The piston of a double-acting air cylinder, 12 mm bore. Depths are from its front face, and "back" is the closed end of the bore.

- Bore: 12 H8, hard anodised. The piston is the rod's second support, with 3 N sideways.
- Front: a 6.85 mm hub presses on the face.
- Rod: a 4.03 mm spigot passes through; its end is spread to 5.8 mm and must lie below the back.
- Seal: rubber, 12.4 mm outside, 7.9 mm inside, 1.3 mm wide; it needs 2 mm of height under the bore.
- Bumper: urethane, 11 mm across and 2 mm thick, with a 0.7 mm foot and a 7.5 mm hole that widens to 8.5 mm behind the foot. Its struck face lies at 8.3 mm.
- With the rod in, a 1.2 mm air hole in the bore wall faces the piston at 5.8 mm and must stay open.
- 1.0 MPa from either side; blows of 470 N at the back.

A light piston leaves less energy for the stops, so it is turned from 6061-T6. Lands, seal groove and hole are cut in one chucking and run true to each other.

Two lands, 11.92 mm across and 1.5 mm long, flank a seal groove of 8 mm root and 1.5 mm width. They guide and seal within the first 4.5 mm. Behind them the body tapers to 11 mm, which leaves a 0.5 mm gap for the air from the hole at 5.8 mm to get behind the piston.

The metal ends at 7.6 mm. Its last 1.3 mm is an 8.2 mm boss with a groove of 7.6 mm root, 0.8 mm wide, that catches the bumper's foot, so the bumper stands 0.7 mm proud. The 4 H6 hole takes the spigot as a press fit and opens to 6.2 mm at the back, where the 5.8 mm head is spread and lies sunk.

The model, in OpenSCAD:

```openscad
/*
Piston, its front face at z = 0 and its back toward -Z.

A name that ends in _AT is a depth behind the front face of the cylinder's body, rod in.
*/

$fn = 96;

BORE = 12;
STROKE = 15;
TRAVEL = STROKE + 0.4;  // from bumper to bumper: the stroke is 15 +1/0, whatever the pieces' scatter
BREAK = 0.2;  // broken edges
CHAMFER = 0.3;  // lead-ins
LEAD_IN = 30;  // degrees, on every edge that a seal passes
FLOOR_AT = 39;  // closed rear wall
BUMPER_T = 2;

// the grooved boss that holds it, alike on collar and piston
BOSS_D = 8.2;
BOSS_L = 1.3;
BOSS_ROOT = 7.6;
BOSS_GROOVE_W = 0.8;

BUMPER_PROUD = BUMPER_T - BOSS_L;  // what it can give before metal meets
STOP_AT = 11.1;  // face of the bumper on the collar that closes the bore's front, the stop of the outward stroke
SPACER_AT = STOP_AT + TRAVEL;
MAGNET_T = 2.5;
SPACER_T = 1.5;
HUB_L = MAGNET_T + 0.2;
PISTON_AT = SPACER_AT + SPACER_T + HUB_L;
PISTON_D = BORE - 0.08;
PISTON_L = FLOOR_AT - BUMPER_PROUD - PISTON_AT;
PISTON_HOLE = 4;
LAND = 1.5;
SEAL_ROOT = 8;
SEAL_GROOVE_W = 1.5;
SKIRT_D = 11;  // lets the rear port's air behind the piston
PISTON_SINK = 6.2;

// Length of a seal's lead-in that rises so far.
function ramp(rise) = rise / tan(LEAD_IN);

// A bumper's boss at the back of a piece so long, from its end to the bumper's seat,
// with the groove for the bumper's foot.
function boss_outline(length) = let (seat = BOSS_L - length) [
    [BOSS_D / 2 - CHAMFER, -length],
    [BOSS_D / 2, CHAMFER - length],
    [BOSS_D / 2, seat - BOSS_GROOVE_W],
    [BOSS_ROOT / 2, seat - BOSS_GROOVE_W],
    [BOSS_ROOT / 2, seat]
];

// The piston's outside, from its back to its front.
function piston_outline() = let (lands = 2 * LAND + SEAL_GROOVE_W) concat(
    boss_outline(PISTON_L),
    [
        [SKIRT_D / 2 - BREAK, BOSS_L - PISTON_L],
        [SKIRT_D / 2, BOSS_L + BREAK - PISTON_L],
        [SKIRT_D / 2, -lands - ramp((PISTON_D - SKIRT_D) / 2)],
        [PISTON_D / 2, -lands],
        // seal groove
        [PISTON_D / 2, -LAND - SEAL_GROOVE_W],
        [SEAL_ROOT / 2, -LAND - SEAL_GROOVE_W],
        [SEAL_ROOT / 2, -LAND],
        [PISTON_D / 2, -LAND],
        [PISTON_D / 2, -BREAK],
        [PISTON_D / 2 - BREAK, 0]
    ]
);

module piston() {
    sink = (PISTON_SINK - PISTON_HOLE) / 2;
    rotate_extrude()
        polygon(concat(
            piston_outline(),
            [
                [PISTON_HOLE / 2 + CHAMFER, 0],
                [PISTON_HOLE / 2, -CHAMFER],
                [PISTON_HOLE / 2, sink - PISTON_L],
                [PISTON_SINK / 2, -PISTON_L]
            ]
        ));
}

piston();
```
